Design the front plate on which a centric gripper's four jaws slide.

- Datum: centre of the front face.
- Behind it: an aluminium housing, octagonal, 60 mm across, main flats 23 mm. M3 threads at (±23, ±9.5) and (±9.5, ±23); 3 mm dowels at (13.5, 13.5) and (-13.5, -13.5), 3 mm high; screws at (±18, ±18) that a key must reach.
- Jaws at 0, 90, 180 and 270°: a cap 10.5 mm wide, 7.5 to 23.5 mm from the axis, slides 0.03 mm in front of the datum. A guide 8.44 mm wide, 10.2 to 23.5 mm from the axis, enters 2.3 mm. A tongue 4.97 mm wide, 12 to 22.5 mm from the axis, passes through to a rack 6.03 mm behind the datum. Each jaw moves 2 mm inward and 6 mm outward from there, and the plate must stop it.
- Pinion bearing 13 × 5 mm, from 0.8 to 5.8 mm behind the datum. Racks sweep past behind it.
- Load: 140 N at each end of a tilting jaw, front and back.
- -60 to +200 °C; 200 a year.

Jaws press on both faces with 140 N while they slide, so the plate is 420 stainless, milled soft, hardened, then ground on faces, channels and bores. It is 6 mm thick; jaw and rack are 6.06 mm apart, which leaves 0.03 mm at each face.

- Channels are 8.5 mm wide and 2.5 mm deep, which leaves 0.03 mm a side and 0.2 mm under the guide.
- Windows 5.4 mm wide run from 10 to 28.5 mm from the axis. Their ends are the jaw stops, so no extra stop pieces are needed.
- The bearing seat is bored 5.2 mm deep from the rear. That sinks the ring 0.2 mm clear of the racks and leaves a 0.8 mm lip in front of it.
- The aluminium housing grows 0.09 mm more than the plate between the dowels at 200 °C. One dowel gets a round hole, the other a 4 mm slot along the line between them.
- Eight counterbored M3 holes hold the plate, and four 6 mm holes let a key through.

The model, in CadQuery:

```python
"""Guide plate."""

import cadquery as cq

LEAD = 0.3  # lead-in of the bores and the dowel slot
ROUND = 1  # the outer edges of the front face are rounded over
CLEAR = {2: 2.4, 2.5: 2.9, 3: 3.4}
SINK = {2.5: 5, 3: 6}  # counterbores for ISO 4762 heads, with room for aluminium to grow against steel
B686 = (6, 13, 5)
CLOSE, OPEN = 2, 6
HEAD_AF, HEAD_FLAT, HEAD_R = 60, 23, 2
PLATE_T = 6
JAW_HOLES = (14.5, 20)
CHANNEL_W, CHANNEL_DEEP, CHANNEL_IN, CHANNEL_R = 8.5, 2.5, 8, 2
TONGUE_W = 5
TONGUE_IN, TONGUE_OUT = JAW_HOLES[0] - TONGUE_W / 2, JAW_HOLES[1] + TONGUE_W / 2
WINDOW_W, WINDOW_IN, WINDOW_OUT = 5.4, TONGUE_IN - CLOSE, TONGUE_OUT + OPEN  # its ends are the stops
FACE_SCREW = (23, 9.5)
FACE_SCREWS = [(sx * a, sy * b) for a, b in (FACE_SCREW, FACE_SCREW[::-1]) for sx in (1, -1) for sy in (1, -1)]
FACE_SINK = 3.2
TIE = 18
TIES = [(TIE, TIE), (-TIE, TIE), (-TIE, -TIE), (TIE, -TIE)]
DOWELS = [(13.5, 13.5), (-13.5, -13.5)]
DOWEL_D = 3
DOWEL_PLAY = 0.02
DOWEL_IN_PLATE = 3.5
DOWEL_SLOT = (4, DOWEL_D + 0.05)  # the second dowel slides as the aluminium head grows in the heat
LIP_D = 11  # hole through the lip in front of the pinion's bearing
FACE_RING_D, FACE_RING_R, FACE_RING_DEEP = 14.5, 0.75, 0.2  # the fine groove round the bearing in the face
FACE_BEARING_SUNK = 0.2  # the racks pass clear of it

front = cq.Workplane("XY")
rear = cq.Workplane("YX", origin=(0, 0, -PLATE_T))  # looks to the rear; x and y change places

plate = (
    cq.Workplane("XY")
    .rect(HEAD_AF, HEAD_AF)
    .extrude(-PLATE_T)
    .edges("|Z")
    .chamfer((HEAD_AF - HEAD_FLAT) / 2)
    .edges("|Z")
    .fillet(HEAD_R)
    .faces(">Z")
    .edges()
    .fillet(ROUND)
)

channel_out = HEAD_AF / 2 + 5
channels = (
    cq.Workplane("XY")
    .polarArray((CHANNEL_IN + channel_out) / 2, 0, 360, 4)
    .rect(channel_out - CHANNEL_IN, CHANNEL_W)
    .extrude(-CHANNEL_DEEP)
    .edges("|Z")
    .fillet(CHANNEL_R)
)
plate = (
    plate.cut(channels)
    .copyWorkplane(front)
    .polarArray((WINDOW_IN + WINDOW_OUT) / 2, 0, 360, 4)
    .slot2D(WINDOW_OUT - WINDOW_IN, WINDOW_W)
    .cutBlind(-PLATE_T)
)

# the lip and the bearing's seat behind it
lip_r, seat_r = LIP_D / 2, B686[1] / 2
seat_z = B686[2] + FACE_BEARING_SUNK - PLATE_T
bearing_bore = (
    cq.Workplane("XZ")
    .polyline(
        [
            (0, 0),
            (lip_r + LEAD, 0),
            (lip_r, -LEAD),
            (lip_r, seat_z),
            (seat_r, seat_z),
            (seat_r, LEAD - PLATE_T),
            (seat_r + LEAD, -PLATE_T),
            (0, -PLATE_T),
        ]
    )
    .close()
    .revolve(360, (0, 0, 0), (0, 1, 0))
)
face_ring = (
    cq.Workplane("XZ")
    .moveTo(FACE_RING_D / 2, FACE_RING_R - FACE_RING_DEEP)
    .circle(FACE_RING_R)
    .revolve(360, (0, 0, 0), (0, 1, 0))
)
plate = plate.cut(bearing_bore).cut(face_ring)

plate = (
    plate.copyWorkplane(front)
    .pushPoints(FACE_SCREWS)
    .cboreHole(CLEAR[3], SINK[3], FACE_SINK)
    .copyWorkplane(front)
    .pushPoints(TIES)
    .hole(SINK[3])
)

dowel_hole_d = DOWEL_D + DOWEL_PLAY
slot_x, slot_y = DOWELS[1]
plate = (
    plate.copyWorkplane(rear)
    .pushPoints(DOWELS[:1])
    .cskHole(dowel_hole_d, dowel_hole_d + 2 * LEAD, 90, DOWEL_IN_PLATE)
    .copyWorkplane(rear)
    .pushPoints(DOWELS[1:])
    .slot2D(*DOWEL_SLOT, 45)
    .cutBlind(-DOWEL_IN_PLATE)
    .faces("<Z")
    .edges(
        cq.selectors.BoxSelector(
            (slot_x - 2.5, slot_y - 2.5, -PLATE_T - 1),
            (slot_x + 2.5, slot_y + 2.5, -PLATE_T + 1),
            boundingbox=True,
        )
    )
    .chamfer(LEAD)
)

result = plate
```
